- Roof of a small racing drone: closes the frame over the electronics and carries the battery. Yearly need 3,000.
- Positions in mm from the craft's centre, x left, y aft.
- Six M2 posts below: (±11.5, -53.5), (±16, -18), (±14, 28).
- Propellers, 76 across, turn at this plate's height about (±58, ±47.5).
- A strap, 9 wide and 1.1 thick, goes round plate and pack at y = 3. Pack: 40 g, pulling up to 1.7 N.
- Antenna cable, 1.8 thick, rises at (-13.7, -4.2). Both its ends are already fitted, so it enters sideways. Its slit grommet suits a 3 hole in 1.5 sheet.
- Camera plate tab, 4 x 1.5, at y = -49.
- A 12 x 2.9 socket at (0.5, -29.7) must be reached from above.
- The battery plug, 6.2 x 4, passes up near (8, -40).
- No carbon sheet available.

The grommet fixes the sheet at 1.5 mm. Phenolic laminate is enough: with the pack's 1.7 N midway between posts 46 mm apart, the 24 mm wide waist sees 1.7 x 46 / 4 / 9 = 2 MPa.

The outline follows the posts and stays more than 4 mm outside the propeller discs. At the strap it steps in to 12 mm each side. The shoulder ahead of the strap, with 0.3 mm of play, stops it creeping forward on the left. On the right the cable's keyhole opens just where the strap would meet the shoulder, so there it comes up against the grommet's rim instead.

The cable enters the keyhole by its mouth in the right shoulder. The grommet then fills the 3 mm round end, and the 2.4 mm neck keeps it there. The strap covers only the inner 1.1 mm of the 3.4 mm mouth.

The plug passes edgewise through a 6 x 8 mm window, which is repeated on the right. The socket has a 16 x 6 mm opening. The tab's slot is 7.2 mm long, so the camera plate need not line up exactly. There is one more window at the tail. All of it is routed in one flat cut.

CAD program (build123d, mm):

```python
"""Top plate."""

from build123d import *

THIN = 1.5
FRONT_POST, MID_POST, REAR_POST = (11.5, -53.5), (16, -18), (14, 28)
M2_CLEAR = 2.2
LEAD_WINDOW, LEAD_WINDOW_AT = (6, 8), (8, -40.5)
SOCKET_WINDOW, SOCKET_WINDOW_Y = (16, 6), -29.5
TAIL_WINDOW, TAIL_WINDOW_Y = (12, 9), 27
WINDOW_R = 1.5
STRAP_Y = 3
STRAP_W = 9
STRAP_WAIST = 12
BODY_X = MID_POST[0] + 3
TAIL_X = REAR_POST[0] + 3
SHOULDER_X, SHOULDER_Y = 17, STRAP_Y - STRAP_W / 2 - 0.3
GROMMET_AT = (-13.7, -4.2)
GROMMET_D = 3
TOP_OUTLINE = [(3, -56.5, 3), (7.5, -59.5, 3), (12, -59.5, 3), (14.5, -55, 4), (14.5, -41, 4), (13.5, -35, 5), (BODY_X, -21, 5), (BODY_X, -14.5, 5),
               (SHOULDER_X, SHOULDER_Y, 1.5), (STRAP_WAIST, SHOULDER_Y, 0), (STRAP_WAIST, 16, 8), (TAIL_X, 25.5, 4), (TAIL_X, 30.5, 3), (10.5, 37, 4), (4, 36, 8)]
CAMERA_Y = -49
SLOT_W = 1.8
TAB_W = 4
COAX_D = 1.8


def pair(x, y):
    return [(x, y), (-x, y)]


POSTS = pair(*FRONT_POST) + pair(*MID_POST) + pair(*REAR_POST)


def rounded(corners):
    """A face through corners (x, y, radius), anticlockwise."""
    with BuildSketch(mode=Mode.PRIVATE) as face:
        Polygon(*[c[:2] for c in corners], align=None)
        for x, y, r in corners:
            if r:
                fillet(face.vertices().sort_by_distance((x, y, 0))[0], r)
    return face.sketch


def symmetric(half):
    """A face from the corners of its +x half, nose first."""
    return rounded(half + [(-x, y, r) for x, y, r in reversed(half)])


flare, mouth = -GROMMET_AT[0] - STRAP_WAIST, SHOULDER_Y - GROMMET_AT[1]
with BuildPart() as plate:
    with BuildSketch() as outline:
        add(symmetric(TOP_OUTLINE))
        with Locations(GROMMET_AT):  # keyhole for the antenna's grommet
            Circle(GROMMET_D / 2, mode=Mode.SUBTRACT)
            Polygon((-COAX_D / 2, 0), (COAX_D / 2, 0), (flare, mouth), (-flare, mouth), align=None, mode=Mode.SUBTRACT)
        fillet(outline.vertices().sort_by_distance((STRAP_WAIST, SHOULDER_Y, 0))[0], 0.8)
        with Locations((0, CAMERA_Y)):
            SlotCenterToCenter(TAB_W + 1.4, SLOT_W, mode=Mode.SUBTRACT)
        for size, places in ((LEAD_WINDOW, pair(*LEAD_WINDOW_AT)), (SOCKET_WINDOW, [(0, SOCKET_WINDOW_Y)]), (TAIL_WINDOW, [(0, TAIL_WINDOW_Y)])):
            with Locations(*places):
                RectangleRounded(*size, WINDOW_R, mode=Mode.SUBTRACT)
    extrude(amount=THIN)
    with Locations(*POSTS):
        Hole(M2_CLEAR / 2)

result = plate.part
```
